Main deck of a small two-wheeled classroom robot; 50 a year, used indoors. Datum: x from the midline, y back from the chest's front, in mm.

- Wheels: 60 diameter, axle at y 25, inner faces at x ±43. Their drives lie flat against the underside.
- Plates 3 thick tab in from above: legs 17 wide at x ±14, y 0 to 3; side walls at x ±31, y 14 to 32; ribs at x ±18, y 13 to 31.
- From below: webs at x ±31, tabs 10 long centred at y 50 and 75; a strut at x 0, y 108 to 120, over the castor.
- On top: a battery 43 wide, y 39 to 130, held by two 10 mm straps; M3 posts at x ±25, y 65 and 123.
- Plugs 7.6 × 2.5 pass up near x ±32, y 98.
- A 3 mm screwdriver, its handle leaning 17 degrees forward, passes at x -0.5, y -1.5.
- A hand presses down with 50 N at y 94 or 114.

Most of the frame locates on this plate, so accurate slots matter most. Laser-cut 3 mm plywood gives them without tooling, and it takes glue. Each slot is 0.3 mm larger than its tab, so the plate can serve as the jig while the frame's glue is wet.

It is 80 mm wide, which leaves 3 mm to each wheel, and runs from y -8 to y 130, where the battery ends. The nose is narrower, 57 mm, and the tail corners are cut off by 8 mm.

The load case is 50 N at y 94, between axle and castor. The castor takes 39 N, 20 mm further back, so the moment is 780 N mm. Strap slots (3 × 11) and lead slots (8 × 14) both cross that line and leave 58 mm of width. The stress is 780/(58 × 3²/6) = 9 MPa, which plywood bears easily along its face grain. Across it, thin three-ply sheet is good for only about 10 MPa, so the plate must be cut with its face grain running front to back. At y 114 the strut takes the load straight down.

The posts get 3.4 mm holes, and the screwdriver a 7 × 4.4 slot so that it can lean.

CAD program (FreeCAD, mm):

```python
"""Base."""

import FreeCAD as App
import Part
from FreeCAD import Vector

T = 3  # plywood
PLAY = 0.3  # of a tab in its slot
CORNER_R = 1
M3_CLEAR = 3.4
SIDE_X = 32.5  # outer faces of cheeks (the side walls) and brackets (the webs below)
INNER_X = 19.5  # outer faces of the ribs
BASE_W, BASE_NOSE_W = 80, 57
BASE_FRONT, BASE_STEP = -8, 10
BASE_BACK, BASE_TAIL_CUT = 130, 8
LEAD_SLOT_X, LEAD_SLOT_Y, LEAD_SLOT = 32, 98, (8, 14)  # passes a servo's plug
TRIMMER_WAY_AT, TRIMMER_WAY = (-0.5, -1.5), (7, 4.4)  # the slot that lets a 3 mm driver down to the line sensor's trimmer
LEGS_W, LEG_GAP = 45, 11
LEG_W, LEG_X = (LEGS_W - LEG_GAP) / 2, (LEGS_W + LEG_GAP) / 4
CHEEK_TAB_Y, CHEEK_TAB = 23, 18
BRACKET_TAB_YS = (50, 75)
BRACKET_TAB = 10
RIB_TAB_Y, RIB_TAB = 22, 18
STRUT_TAB = 12
CASTOR_Y = 114
BANK_W = 43
STRAP_YS = (52, 94)
STRAP_SLOT = (3, 11)
CARRIER_Y = 94
CARRIER_PITCH = (50, 58)


def pair(x, y):
    """A place and its mirror image."""
    return [(-x, y), (x, y)]


def symmetric(half):
    """An outline from its right half, listed upward."""
    return [*half, *[(-x, y) for x, y in reversed(half)]]


def block(places, width, length):
    """Plate-thick boxes centred on the places."""
    return [Part.makeBox(width, length, T, Vector(x - width / 2, y - length / 2, 0)) for x, y in places]


def round_corners(shape, radius):
    """The shape with its upright edges rounded."""
    return shape.makeFillet(radius, [e for e in shape.Edges if e.BoundBox.ZLength > T / 2])


def upright_slot(x, y, length, width):
    """A round-ended slot along y, by its overall length."""
    r, s = width / 2, (length - width) / 2
    a, b = Vector(x + r, y - s, 0), Vector(x + r, y + s, 0)
    c, d = Vector(x - r, y + s, 0), Vector(x - r, y - s, 0)
    wire = Part.Wire([
        Part.LineSegment(a, b).toShape(),
        Part.Arc(b, Vector(x, y + s + r, 0), c).toShape(),
        Part.LineSegment(c, d).toShape(),
        Part.Arc(d, Vector(x, y - s - r, 0), a).toShape(),
    ])
    return Part.Face(wire).extrude(Vector(0, 0, T))


outer = [(BASE_NOSE_W / 2, BASE_FRONT), (BASE_NOSE_W / 2, BASE_STEP), (BASE_W / 2, BASE_STEP),
         (BASE_W / 2, BASE_BACK - BASE_TAIL_CUT), (BASE_W / 2 - BASE_TAIL_CUT, BASE_BACK)]
points = [Vector(x, y, 0) for x, y in symmetric(outer)]
plan = Part.Face(Part.makePolygon(points + points[:1]))
base = round_corners(plan.extrude(Vector(0, 0, T)), 2 * CORNER_R)

holes = block(pair(LEG_X, T / 2), LEG_W + PLAY, T + PLAY)  # the legs pass through
holes += block(pair(SIDE_X - T / 2, CHEEK_TAB_Y), T + PLAY, CHEEK_TAB + PLAY)
holes += block([p for y in BRACKET_TAB_YS for p in pair(SIDE_X - T / 2, y)], T + PLAY, BRACKET_TAB + PLAY)
holes += block([(0, CASTOR_Y)], T + PLAY, STRUT_TAB + PLAY)
holes += block(pair(INNER_X - T / 2, RIB_TAB_Y), T + PLAY, RIB_TAB + PLAY)
holes.append(upright_slot(*TRIMMER_WAY_AT, *TRIMMER_WAY))
holes += [round_corners(b, 2 * CORNER_R) for b in block(pair(LEAD_SLOT_X, LEAD_SLOT_Y), *LEAD_SLOT)]
holes += block([p for y in STRAP_YS for p in pair((BANK_W + STRAP_SLOT[0]) / 2, y)], *STRAP_SLOT)
for side in (-1, 1):
    for x, y in pair(CARRIER_PITCH[0] / 2, CARRIER_Y + side * CARRIER_PITCH[1] / 2):
        holes.append(Part.makeCylinder(M3_CLEAR / 2, T, Vector(x, y, 0)))

result = base.cut(holes)
Part.show(result)
```
